Turning this shaft sets a punch's length; it also takes the ram's blow. Heights run from the ram's face.

- Load: 200 kN in compression, up to 400 times a minute.
- Head: M39 x 1.5 inside thread, its floor bearing at 4.5 mm round a 25 mm hole, its end at 13.5 mm.
- Bushing: bore 40 mm, from 15 to 106 mm. The shaft turns in it with 0.1 to 0.2 mm of end play. A spring seat, screwed to the bushing, has its upper face at 13.5 mm, and the head's end rests on it.
- Lower driver: M32 x 2 stem, threaded from 76 to 110 mm. It moves 0.4 mm up, where its 52 mm body must stop at 124 mm, and 7.6 mm down.
- It carries a 17 mm sleeve and a 24 mm washer, whose lower face, at 16 mm, must end the downward travel.
- Lock tooth on the lower driver: 6 mm wide, tip at 112 mm, outer face swinging from radius 18.4 to 21. Length steps of 0.25 mm or less.
- Housing bore 52 mm; 1,500 a year.

Repeated blows call for a shock-resisting steel: S7 at 52 HRC, turned and threaded, notched on a mill, then hardened and ground.

The 39.95 mm shank runs in the bushing. The highest stress is just above the inner thread, where the relief opens the bore to 32.4 mm: 429 mm², or 466 MPa at 200 kN, against a yield near 1,450. A cone from the 20 mm bore, with a 3 mm radius at its end, leads the force out to that ring.

The 25 mm bore ends in a step at 23.6 mm, where the washer stops.

Below the bushing the shaft widens to a 46 mm skirt at 106.15 mm, which gives 0.15 mm of end play. The skirt's 38 mm bore clears the retracted tooth by 0.36 mm at its corners, which lie at radius 18.64. Ten notches, 6.3 mm wide, divide the 2 mm pitch into steps of 0.2 mm. They are 13 mm long, so the tooth stays engaged over the whole range.

CAD program (build123d, mm):

```python
"""Upper driver. z = 0 is the face that the ram hits, and z points down, toward the punch."""

from build123d import *

EDGE = 0.5  # chamfer on turned edges
RELIEF_W, RELIEF_R = 2.5, 0.8
WHEEL_RELIEF = (0.3, RELIEF_W, 1.1)  # depth, width and ramp at ground shoulders, DIN 509 E
BOLT_RELIEF, NUT_RELIEF = (1.1, 4, 2), (0.2, RELIEF_W, 0.35)  # the same behind outside and inside threads
ROOT_R = 0.5  # in notches, slots and steps of hardened pieces
GRIND_LIFE = 7.6  # length that the thread makes up
FLANGE_EDGE = 0.3
NECK_L = 8
DISC_FREE, DISC_PRELOAD = 6.2, 0.6  # 7.5 kN at rest, 16.8 kN at full stroke
DISC_FITTED = DISC_FREE - DISC_PRELOAD
DISCS = 12
SEAT_T = 11.3
SEAT_LIP = 1.5
BUSHING_BORE = 40
COLLAR_T = 6
COLLAR_Z = SEAT_T - SEAT_LIP + DISCS * DISC_FITTED + NECK_L
HEAD_H = 13.5
HEAD_BORE = 25
HEAD_THREAD, HEAD_FLOOR = 39, 4.5  # the floor bears on the upper driver's end
SHANK_D, SHANK_Z, UPPER_L, END_PLAY = BUSHING_BORE - 0.05, 17.5, 124, 0.15
UPPER_BORE, CONE_Z, CONE_R = 20, (62, 73), 3  # leads the blow out to the thread
THREAD_D = 32
SKIRT_D, SKIRT_BORE, SKIRT_H = 46, 38, 13
CLICKS, CLICK_W = 10, 6.3  # notches in the skirt, 0.2 of length a click
THREAD_Z = (CONE_Z[1] + RELIEF_W, UPPER_L - SKIRT_H)
LOWER_T = 25.6
SLEEVE_L = 120
SLEEVE_FLOOR = 14
Z_BUSHING = HEAD_H + SEAT_LIP
Z_SKIRT = Z_BUSHING + COLLAR_Z + COLLAR_T + END_PLAY
SPARE = 0.4  # two clicks shorter than it is set
Z_PUNCH = UPPER_L + SPARE + LOWER_T
Z_SLEEVE = Z_PUNCH - SLEEVE_FLOOR - SLEEVE_L
Z_STOP = Z_SLEEVE + GRIND_LIFE


def half_section(*corners):
    """The sketch of a turned piece, from (diameter, z) corners; a third number rounds the corner."""
    with BuildSketch(Plane.XZ) as section:
        Polygon(*[(d / 2, z) for d, z, *_ in corners], align=None)
        for d, z, radius in (corner for corner in corners if len(corner) == 3):
            fillet(vertices().sort_by_distance((d / 2, z))[0], radius)
    return section.sketch


def relief(d, z, way=1, inside=False, form=WHEEL_RELIEF, radius=RELIEF_R):
    """The corners of a relief, from the diameter d, which lies this way along z, to its shoulder."""
    depth, width, ramp = form
    root = d + 2 * depth * (1 if inside else -1)
    return [(d, z + way * width), (root, z + way * (width - ramp)), (root, z, radius)]


def rims(*places):
    """The round edges of the piece in work at these (diameter, z)."""
    return [e for e in edges().filter_by(GeomType.CIRCLE) if any(abs(2 * e.radius - d) + abs(e.arc_center.Z - z) < 1e-3 for d, z in places)]


def side(angle, radius, z=0):
    """A plane that faces outward at this angle; its x runs along the axis."""
    out = Vector(1, 0).rotate(Axis.Z, angle)
    return Plane(out * radius + Vector(0, 0, z), x_dir=(0, 0, 1), z_dir=out)


with BuildPart() as driver:
    revolve(half_section(
        (HEAD_BORE, HEAD_FLOOR), (HEAD_THREAD, HEAD_FLOOR), *relief(HEAD_THREAD, SHANK_Z, -1, form=BOLT_RELIEF), (SHANK_D, SHANK_Z),
        *relief(SHANK_D, Z_SKIRT, -1), (SKIRT_D, Z_SKIRT), (SKIRT_D, UPPER_L), (SKIRT_BORE, UPPER_L), (SKIRT_BORE, THREAD_Z[1], ROOT_R),
        (THREAD_D, THREAD_Z[1]), *relief(THREAD_D, CONE_Z[1], inside=True, form=NUT_RELIEF, radius=CONE_R), (UPPER_BORE, CONE_Z[0]),
        (UPPER_BORE, Z_STOP), (HEAD_BORE, Z_STOP, ROOT_R)), Axis.Z)
    chamfer(rims((HEAD_THREAD, HEAD_FLOOR)), 2 * EDGE)
    chamfer(rims((SHANK_D, SHANK_Z), (SKIRT_D, Z_SKIRT), (SKIRT_D, UPPER_L)), FLANGE_EDGE)
    with BuildSketch(*[side(270 + 360 * k / CLICKS, THREAD_D / 2, UPPER_L) for k in range(CLICKS)]):  # lock notches
        RectangleRounded(2 * SKIRT_H, CLICK_W, ROOT_R)
    extrude(amount=SKIRT_D / 2, mode=Mode.SUBTRACT)

result = driver.part
```
